Roof vents on a polar rover have service openings in their flat tops, through which one reaches a foam filter and a fan's lead; each opening needs a removable cover that keeps falling and blown snow out. The opening is 76 × 116 mm. On its long centre line, 67 mm to each side of the middle, sits an M4 nut fixed in the vent's 1.5 mm sheet. The flat top is 130 mm wide. Lengthwise a rubber strap leaves 76 mm from the opening's middle on one side, and a bolt head 80 mm on the other. Covers come off in gloves at −40 °C, and four are needed a year.

With fixed nuts below, two screws from above are all that a gloved hand has to deal with. The lid is a flat plate of 1.5 mm 5052, laser-cut and painted, with no folds.

It measures 106 × 150 mm and so laps the opening by 15 mm at the sides and 17 mm at the ends. A sponge strip under the lid takes the 6 mm of this next to the opening, and snow would have to creep 9 mm at the sides or 11 mm at the ends even to reach it. The half length of 75 mm stays 1 mm clear of the strap and 5 mm clear of the bolt's head, so either end may face the strap.

The 4.5 mm holes stand 67 mm from the middle and keep nearly 6 mm of metal to the edge. The lid is symmetrical and fits either way round. Its corners are rounded to 5 mm. A bare lid would leave fine drift to the filter, which does not stop it everywhere. It is an upright ring of foam, and one opening in each vent reaches 68 mm across its 90 mm hollow, so drift that got under that lid's edge would fall past the foam into the air duct. A self-adhesive strip of soft closed-cell EPDM sponge, 6 mm wide and 2 mm thick, therefore runs all round the opening on the underside of each lid. It fits in the 6.75 mm between the opening and the screw holes.

The strip is bought, and stuck on after painting, 9 mm in from the long edges and 11 mm in from the ends, in four lengths butted at the corners. The screws are turned until it is squeezed to about 1 mm. An M4 × 6 screw then still reaches 3.5 mm below the vent's top, through the whole nut. Midway between the screws the lid bows up a little, but only the strip's own push lifts it, so the strip keeps touching there too. The model below is the metal plate alone, as it is cut.

The model, in CadQuery:

```python
"""Vent lid."""

import cadquery as cq

LID = (106, 150)
LID_PITCH = 134
PLATE_T = 1.5
CLEAR = {3: 3.4, 4: 4.5, 5: 5.5, 6: 6.6, 8: 9, 10: 11, 12: 13.5}


# The metal alone; a sponge strip 6 x 2 is stuck on its underside after painting, 9 mm in from the long edges and 11 mm from the ends
result = (
    cq.Workplane("XY")
    .rect(*LID)
    .extrude(PLATE_T)
    .edges("|Z")
    .fillet(5)
    .faces(">Z")
    .workplane(origin=(0, 0, PLATE_T))
    .pushPoints([(0, -LID_PITCH / 2), (0, LID_PITCH / 2)])
    .hole(CLEAR[4])
)
```
